- Holds a battery pack on the outside of a rail robot. A person lifts the pack out by hand, without tools.
- Pack: 100 wide, 50 deep, 60 high, 600 g.
- Datum: middle of the mounting plate's face, y outward, z = 0 at the pack's underside.
- Plate: M3 bolts at x = ±60, z = 11 and 49. Four M3 button heads stand 1.7 mm out of its face at x = ±16, z = 17 and 41.
- Pack rests on a separate 2 mm tray, top at z = 0. The tray hangs from two M3 posts, 8 mm across, at x = ±60, y = 47, whose upper ends are at z = 30.
- A sprung latch with a leaf 30 mm wide stands in front of the pack. It needs 6 mm of depth there and two M3 screws at x = ±8, z = 23.
- End-stop hits reach 3 g, about 18 N from the pack. Stray balls strike the front.
- Two a year.

An open sleeve guides the pack down onto its tray and carries tray and pack through its lugs and ledge. Walls, ears, post lugs and latch guides in one piece would need a mould or several glued parts, so at two a year I print it in PA12.

The sleeve has 0.5 mm of play on each side of the pack. Its back is 3 mm thick and its other walls 2.5 mm. Narrow ribs inside the front wall keep the pack 6 mm off it. The inner pair stands 36 mm apart, so the 30 mm leaf moves freely between them.

The ears carry the four plate bolts, and the posts hang from 7 mm thick lugs, each by an M3 screw. A ledge below the back holds up the tray's rear edge, which the posts do not reach.

Each end has a notch 26 mm wide and 18 mm deep, so that finger and thumb can grip the pack. Ribs 3 mm proud stiffen the front against balls, and windows in front and back save material. The back one must stay open, since it also clears the four screw heads on the plate.

CAD program (build123d, mm):

```python
"""Battery holder. Ribbed sleeve with a finger notch in each end; its back lies on y = 0 and it stands out toward -y, so the brief's y is -y here."""

from build123d import *

CLEAR = {2.5: 2.9, 3: 3.4, 4: 4.5, 5: 5.5, 6: 6.6, 8: 9}
THIN = 2
EDGE_R = 3
BATTERY = (100, 50, 60)
HOLDER_Z, HOLDER_WALL, HOLDER_BACK, HOLDER_EAR_X, HOLDER_BOLT_Z = -51, 2.5, 3, 60, (-40, -2)
LATCH_ROOM = 6
LEAF_FOOT = (19, 27)
LATCH_SCREW = 8
HOLDER_W, HOLDER_D, HOLDER_H = BATTERY[0] + 1 + 2 * HOLDER_WALL, BATTERY[1] + 1 + HOLDER_WALL + HOLDER_BACK + LATCH_ROOM, BATTERY[2]
POST_OUT = 47
POST_L = 30
HOLDER_RIBS = 5
HOLDER_RIB_PITCH = 16
FINGER_NOTCH = (26, 18)
UP = (0, 0, 1)
RIGHT = (1, 0, 0)
BACK = (0, 1, 0)
BOTH = (-1, 1)


def slots(points, length, width, angle=0):
    with Locations(*points):
        SlotOverall(length, width, rotation=angle, mode=Mode.SUBTRACT)


def facing(at, way, x=None):
    """A place whose z points along way."""
    return Location(Plane(at, x or (BACK if abs(way[0]) > 0.9999 else RIGHT if abs(way[0]) < 1e-6 else Vector(UP).cross(Vector(way))), way))


def bores(points, way, d, depth):
    """Flat-ended holes that enter at the points from the side way."""
    with Locations(*[facing(p, way) for p in points]):
        Cylinder(d / 2, depth, align=(Align.CENTER, Align.CENTER, Align.MAX), mode=Mode.SUBTRACT)


def brick(x, y, z, mode=Mode.ADD):
    with Locations((min(x), min(y), min(z))):
        Box(abs(x[1] - x[0]), abs(y[1] - y[0]), abs(z[1] - z[0]), align=Align.MIN, mode=mode)


HOLDER_BOLTS = [(s * HOLDER_EAR_X, z) for s in BOTH for z in HOLDER_BOLT_Z]
LATCH_SCREWS = [(s * LATCH_SCREW, HOLDER_WALL - HOLDER_D, sum(LEAF_FOOT) / 2) for s in BOTH]

half, inner, ear, front = HOLDER_W / 2, HOLDER_W / 2 - HOLDER_WALL, HOLDER_EAR_X + 5, HOLDER_WALL - HOLDER_D
with BuildPart() as holder:
    brick((-half, half), (-HOLDER_D, 0), (0, HOLDER_H))
    chamfer(holder.edges().filter_by(Axis.Z).group_by(Axis.Y)[0], 2)
    brick((-ear, ear), (-HOLDER_BACK, 0), (4, HOLDER_H - 5))
    brick((-ear, ear), (-POST_OUT - 6, -POST_OUT + 6), (POST_L, POST_L + 7))
    brick((-inner, inner), (-HOLDER_BACK, 0), (-THIN - 3, 0))
    brick((-inner, inner), (-HOLDER_BACK - 3, 0), (-THIN - 3, -THIN))  # a ledge under the tray
    with BuildSketch(Plane.XZ.offset(HOLDER_D)):
        with Locations((0, 36)):
            RectangleRounded(HOLDER_RIBS * HOLDER_RIB_PITCH + 8, 26, EDGE_R)
        slots([((k - (HOLDER_RIBS - 1) / 2) * HOLDER_RIB_PITCH, 44) for k in range(HOLDER_RIBS)], 34, HOLDER_RIB_PITCH - 4, 90)
    extrude(amount=3)
    brick((-inner, inner), (front, -HOLDER_BACK), (0, HOLDER_H), Mode.SUBTRACT)
    for x in (-40, -19, 19, 40):
        brick((x - 1, x + 1), (front, front + LATCH_ROOM), (0 if abs(x) > 34 else LEAF_FOOT[0], HOLDER_H - 1))
    for plane, z, size in ((Plane.XZ.offset(-front), 12, (68, 14)), (Plane.XZ, 29, (76, 40))):
        with BuildSketch(plane):
            with Locations((0, z)):
                RectangleRounded(*size, EDGE_R)
        extrude(amount=HOLDER_BACK, mode=Mode.SUBTRACT)
    with BuildSketch(Plane.YZ):
        with Locations((-HOLDER_BACK - BATTERY[1] / 2, HOLDER_H)):
            RectangleRounded(FINGER_NOTCH[0], 2 * FINGER_NOTCH[1], 8)
    extrude(amount=half, both=True, mode=Mode.SUBTRACT)
    bores([(x, 0, z - HOLDER_Z) for x, z in HOLDER_BOLTS], BACK, CLEAR[3], HOLDER_BACK)
    bores([(s * HOLDER_EAR_X, -POST_OUT, POST_L + 7) for s in BOTH], UP, CLEAR[3], 7)
    bores(LATCH_SCREWS, BACK, CLEAR[3], HOLDER_WALL)
    bores([(x, -HOLDER_D, z) for x, _, z in LATCH_SCREWS], BACK, 6.5, 3)

result = holder.part
```
